Needed: the front fuselage of a small foam seaplane, housing battery and electronics. Positions are from the nose tip (y aft) and the keels (z up).
- Battery: 8 × 20 × 42 mm, 12.5 g, on edge with its front at y 41. It lifts out by hand, and must be free to swell. Its connector, 4 × 5.9 mm and 15 long when mated, lies to starboard of it at z 39.5, from y 66 to 81.
- Circuit board: 23 × 40 × 0.8 mm, level at z 37, front edge at y 84, fitted from behind. Its aerial, a wire 0.5 mm thick, runs aft in a groove in the port wall at z 44.8, 11 mm from the middle, as far as y 106.
- Canopy: lies on a plane at z 46.3 at y 34, rising 3° aft. Its skirt, 2.4 deep, plugs a hatch 9.6 mm wide at y 38 and 21 from y 70 aft. Its tongue, 9 × 0.9 mm, starts at y 37 and slants 45° down and forward for 7 mm.
- Wing: leading edge at y 85, 11 mm thick at y 128, where its underside is at z 34 and falls 2° aft, with a notch 30 mm wide at y 128 that opens forward 1.5° a side.
- Rear fuselage: butts at y 128, 37 mm wide.
- A light strip, 2.2 mm wide, runs along the belly.
- Splashes get in and must get out. Make 50,000 a year.

One side core, drawn aft, has to form the whole interior, so nothing inside may narrow toward the back. The hatch widens aft, and the bay, 21 mm wide, is open at the seam. The piece is steam-moulded expanded polypropylene, parted on its middle plane.

The battery slot is 8.8 mm wide, which leaves 0.8 for swelling. One soft rib on each side closes it to 7.4 and grips the cell without a strap. The board slides into two grooves 1 mm high, 11 mm above the bay floor, clear of bilge water. A slot 4 mm wide drains the bay through the belly at the seam.

Outside, the pod is 40 mm wide with a blunt nose, which leaves some 9 mm of foam beside the bay at the pod's widest line, clear of the wing, to take knocks. In the wing's notch the wall is 4.4 mm at the seam, and 3.2 behind the board's grooves, but there the wing backs it. Above the wing it thins toward the canopy, to 1.8 mm at the seam: a weak lip, backed only by the canopy's skirt. That is thinner than a common foam bead, so the first mouldings must be checked for gaps there. Its tail is a wedge that centres itself as it slides into the wing's notch.

CAD program (CadQuery, mm):

```python
"""Pod."""

import math
import cadquery as cq

GLUE = 0.1  # bond line round foam keys and in sockets
EDGE = 1.6  # half thickness of the trailing edges
INCIDENCE = 2
WING_LE, SEAM_Y, WING_TE = 85, 128, 204
WING_Z, WING_UP = 35.5, 9.5
NOTCH_X, NOTCH_TAPER = 15, 1.5  # the pod wedges into this notch
GROOVE_W = 2.4
POD_ROWS = [  # y, half width, bottom z, top z, z of the widest line, fullness
    (0, 1, 32, 34, 33, 0.55), (2, 3.6, 29, 36.5, 33, 0.55), (6, 5.8, 26.5, 39, 33, 0.55), (15, 9.2, 23.5, 42, 33, 0.57),
    (30, 13.6, 21, 46.3, 33, 0.62), (48, 17.5, 20, 49.5, 33, 0.67), (66, 19.5, 20, 51.5, 33, 0.7),
    (85, 20, 20.5, 52.7, 33, 0.7), (108, 19.5, 21.5, 53.8, 33, 0.7), (SEAM_Y, 18.5, 22.5, 54.7, 33, 0.7)]
SILL_Y = 34
SILL_Z = 46.3
SILL_SLOPE = 3
BAY_Y, BAY_W, BAY_FLOOR, BAY_R = 78, 21, 26, 4
HATCH = [(4.8, 3.8), (6, 8), (8.2, 17), (9.8, 27), (BAY_W / 2, 36)]  # half width, and y behind the canopy's tip
BOARD_PLAY = 0.2  # the board slides into two grooves, high above the bilge
CELL_Y, CELL_Z, CELL_PLAY = 41, 28.5, 0.8  # the slot ahead of the bay leaves the cell room to swell
CELL_RIB_Z, CELL_RIB_W, CELL_SQUEEZE = 35, 3, 0.3  # one soft rib on each side grips it
SHELF_Z = 39.5
BELLY_Y, BELLY_Z, BELLY_SLOPE = 84, 22.3, 2.3  # floor of the groove for the light strip
DRAIN_L, DRAIN_W = 7, 4  # the strip's leads rise at the front of this slot, and behind them the bilge drains
TAIL_Z = 77.5
TONGUE_Y = 2.8
TONGUE_W = 9
TONGUE_L = 7
TONGUE_SLANT = 45
TONGUE_PLAY = 0.1
CELL_T = 8
BOARD_W = 23
BOARD_T = 0.8
BOARD_Y = 84
BOARD_Z = 37
AERIAL_UP = 7
THIN_WIRE = 0.5
CHORD = cq.Location((0, SEAM_Y, WING_Z), (1, 0, 0), -INCIDENCE) * cq.Location((0, -SEAM_Y, 0))
SILL = cq.Location((0, SILL_Y, SILL_Z), (1, 0, 0), SILL_SLOPE)
TONGUE_REACH, TONGUE_DROP = (TONGUE_L * f(math.radians(TONGUE_SLANT)) for f in (math.cos, math.sin))
BELLY = cq.Location((0, BELLY_Y, BELLY_Z), (1, 0, 0), BELLY_SLOPE)
SLOT_X = (CELL_T + CELL_PLAY) / 2
AERIAL_X = (BAY_W + THIN_WIRE) / 2 + 0.3
HATCH_END = (SEAM_Y - SILL_Y) / math.cos(math.radians(SILL_SLOPE))
FORE_FLOOR = (True, False, False)


def faired(rows, count):
    """So many rows on smooth curves that pass through the given ones and never overshoot them."""
    steps = [math.hypot(b[0] - a[0], max(abs(v - u) for u, v in zip(a[1:], b[1:]))) ** 0.6 for a, b in zip(rows, rows[1:])]
    rates = [[(v - u) / h for u, v in zip(a, b)] for a, b, h in zip(rows, rows[1:], steps)]
    inner = [[2 * p * q / (p + q) if p * q > 0 else 0 for p, q in zip(a, b)] for a, b in zip(rates, rates[1:])]
    slopes, out = [rates[0], *inner, rates[-1]], []
    for i in range(count):
        s, k = i * sum(steps) / (count - 1), 0
        while k < len(steps) - 1 and s > steps[k]:
            s, k = s - steps[k], k + 1
        t, h = s / steps[k], steps[k]
        out.append([(1 + 2 * t) * (1 - t) ** 2 * a + t * (1 - t) ** 2 * h * p + t * t * (3 - 2 * t) * b + t * t * (t - 1) * h * q
                    for a, b, p, q in zip(rows[k], rows[k + 1], slopes[k], slopes[k + 1])])
    return out


def outline(plane, *curves):
    """A closed wire of Bezier curves on the plane."""
    return cq.Wire.assembleEdges([cq.Edge.makeBezier([plane.toWorldCoords(p) for p in curve]) for curve in curves])


def symmetric(plane, *half):
    return outline(plane, *half, *([(-u, v) for u, v in reversed(curve)] for curve in reversed(half)))


def station(y):
    return cq.Plane.named("XZ", (0, y, 0))


def rib(frame, x):
    return cq.Plane(frame * cq.Location(cq.Plane.named("YZ", (x, 0, 0))))


def foil(plane, nose, tail, up, down, crest, more=0):
    """A wing section with a round nose and a round trailing edge; more lets it grow all round."""
    edge = min(EDGE, up, down) + more
    nose, tail, up, down, lift = nose - more, tail + more, up + more, down + more, (up - down) / 4

    def fore(h):
        return [(nose, lift), (nose, 0.2 * lift + 0.8 * h), (nose + min(0.45 * (crest - nose), 2.4 * abs(h - lift)), h), (crest, h)]

    def aft(h, e):
        return [(crest, h), (crest + 0.4 * (tail - crest), h), (crest + 0.75 * (tail - crest), e + 0.4 * (h - e)), (tail - edge, e)]

    end = [(tail - edge, edge), (tail + edge / 3, edge), (tail + edge / 3, -edge), (tail - edge, -edge)]
    return outline(plane, fore(up), aft(up, edge), end, aft(-down, -edge)[::-1], fore(-down)[::-1])


def wing_section(x, more=0):
    return foil(rib(CHORD, x), WING_LE, WING_TE, WING_UP, EDGE, SEAM_Y, more)


def pod_section(y, half, low, high, mid, full):
    return symmetric(station(y), [(0, low), (full * half, low), (half, mid - full * (mid - low)), (half, mid)],
                     [(half, mid), (half, mid + full * (high - mid)), (full * half, high), (0, high)])


def wedge(half, y0, y1, taper):
    """An upright wedge on the middle plane, so wide at y0 and opening toward y1."""
    wide = half + abs(y1 - y0) * math.tan(math.radians(taper))
    return cq.Workplane("XY").polyline([(half, y0), (wide, y1), (-wide, y1), (-half, y0)]).close().extrude(TAIL_Z)


def block(x, y, z, length, width, height):
    """A box centred on x, that starts at y and z."""
    return cq.Workplane("XY", origin=(x, y, z)).box(length, width, height, centered=FORE_FLOOR)


def pod_room():
    """All that one side core forms from behind: bay, hatch, cell slot with its ribs, tongue slot, grooves and drain."""
    end, high = SEAM_Y + 2, 35
    bay = block(0, BAY_Y, BAY_FLOOR, BAY_W, end - BAY_Y, high).edges("|Y and <Z").fillet(BAY_R)

    # hatch, down to the shelf
    half = [*HATCH, (BAY_W / 2, HATCH_END)]
    hatch = (
        cq.Workplane(cq.Plane(SILL))
        .polyline(half + [(-x, y) for x, y in reversed(half)]).close()
        .extrude(high / 2, both=True)
        .intersect(block(0, SILL_Y, SHELF_Z, 2 * BAY_W, SEAM_Y, high))
    )

    ribs = (
        cq.Workplane(station(CELL_Y))
        .pushPoints([(-SLOT_X, CELL_RIB_Z), (SLOT_X, CELL_RIB_Z)])
        .ellipse(CELL_PLAY / 2 + CELL_SQUEEZE, CELL_RIB_W / 2)
        .extrude(CELL_Y - BAY_Y - 1)
    )
    cell = block(0, CELL_Y, CELL_Z, 2 * SLOT_X, BAY_Y + 1 - CELL_Y, high).cut(ribs)

    board = block(0, BOARD_Y, BOARD_Z - BOARD_PLAY / 2, BOARD_W + 2 * BOARD_PLAY, end - BOARD_Y, BOARD_T + BOARD_PLAY)
    aerial = block(AERIAL_X - 1, BOARD_Y, BOARD_Z + BOARD_T + AERIAL_UP - THIN_WIRE / 2 - GLUE,
                   2 + THIN_WIRE + 2 * GLUE, end - BOARD_Y, THIN_WIRE + 2 * GLUE)

    tip, floor, back = TONGUE_Y - 1.1 * TONGUE_REACH, -1.1 * TONGUE_DROP, CELL_Y - SILL_Y + 1
    tongue = (
        cq.Workplane(rib(SILL, 0))
        .polyline([(tip, floor - 1), (back, floor - 2), (back, TONGUE_DROP), (TONGUE_Y + TONGUE_REACH, TONGUE_DROP), (tip, floor)])
        .close()
        .extrude(TONGUE_W / 2 + TONGUE_PLAY, both=True)
    )

    belly = (
        cq.Workplane(cq.Plane(BELLY))
        .center(0, (end - BELLY_Y) / 2 - 0.5)
        .rect(GROOVE_W, end - BELLY_Y)
        .extrude(-6)
    )
    drain = block(0, SEAM_Y - DRAIN_L, BELLY_Z - 4, DRAIN_W, DRAIN_L + 2, BAY_FLOOR - BELLY_Z + 5)
    return bay.union(hatch).union(cell).union(board).union(aerial).union(tongue).union(belly).union(drain)


def wing_room(keep):
    """The room that the wing takes in the pod, but for the wedge that enters the wing's notch."""
    wing = cq.Solid.extrudeLinear(wing_section(-2 * NOTCH_X, more=GLUE), [], cq.Vector(4 * NOTCH_X, 0, 0))
    return cq.Workplane(obj=wing).cut(keep)


above_sill = cq.Workplane(cq.Plane(SILL)).rect(2 * SEAM_Y, 2 * SEAM_Y).extrude(TAIL_Z)

pod = (
    cq.Workplane(obj=cq.Solid.makeLoft([pod_section(*row) for row in faired(POD_ROWS, 22)]))
    .cut(above_sill)
    .cut(wing_room(wedge(NOTCH_X - GLUE, SEAM_Y + GLUE, 0, NOTCH_TAPER)))
    .cut(pod_room())
)

result = pod
```
